A 23 kg hopper swings on two ears of a granulator's chamber. We need what joins them, once per machine, 300 a year.

Measured from the machine's middle, each ear runs from 152 to 172 mm and is bored 16.2 mm. The hopper's two knuckles, bored the same, run from 101 to 151 mm on either side. The hopper turns 55°, a few times a shift. With the hopper clamped shut or full, the joint carries up to 700 N. An M6 set screw comes down through the middle of each ear, 162 mm out, and must stop the joint from creeping sideways. A cabinet wall stands 175 mm to the right, so everything goes in and comes out from the left. Fitters must be able to take it apart after years in plastic dust.

One long pin keeps both knuckles on a single axis and can be drawn out to the left; a separate pin in the right ear could not be reached past the cabinet wall.

Its diameter is 16 mm, 0.2 mm less than the bores. Each side carries 350 N across a 1 mm gap, so shear is only 350/201 = 1.7 MPa. Wear matters more than strength, hence C45 bar.

The length is 346 mm. Each end stands 1 mm out of its ear and the right one stays 2 mm from the cabinet.

A groove, 14 mm in diameter and 7 mm wide, is turned 162 mm from the middle on each side. The M6 screws sit in the grooves and hold the pin endwise. Any burr they raise stays below the 16 mm surface, so the pin still slides out. The ends have 1 mm chamfers for finding the four bores.

The left end has a central M6 hole, tapped 12 mm deep, for drawing the pin when dust has jammed it. A plain end would give a fitter nothing to pull: it stands out only 1 mm, all of it chamfer, the 2 mm at the right end leave no room for a punch, and grips on the bare middle would raise burrs that catch in the left bores. With both set screws backed out, an M6 screw and washer draw the pin into a sleeve that stands on the ear. The hole is drilled 16 mm deep, which ends it short of the loaded gap, and 4 mm of steel remain between its thread and the groove.

CAD program (CadQuery, mm):

```python
"""Hinge pin."""

import cadquery as cq

CHAMBER_W = 270
INNER_X = CHAMBER_W / 2
LEAD_IN = 1
WALL_T = 37
HINGE_D = 16
EAR_T = 20
EAR_X = INNER_X + WALL_T - EAR_T / 2
PIN_GROOVE = 14  # a set screw in each ear bears here
PIN_GROOVE_W = 7
PIN_END = INNER_X + WALL_T + 1
PULL_CORE = 5  # M6, tapped 12 deep, for a screw that draws the pin out
PULL_DEEP = 16

near = EAR_X - PIN_GROOVE_W / 2
groove = (
    cq.Workplane("XY", origin=(0, 0, near))
    .circle(HINGE_D)
    .circle(PIN_GROOVE / 2)
    .extrude(PIN_GROOVE_W)
)
pin = (
    cq.Workplane("XY")
    .cylinder(2 * PIN_END, HINGE_D / 2)
    .faces("|Z")
    .edges()
    .chamfer(LEAD_IN)
    .cut(groove)
    .cut(groove.mirror("XY"))
    .faces(">Z")  # the left end
    .workplane()
    .hole(PULL_CORE, PULL_DEEP)
)

result = pin
```
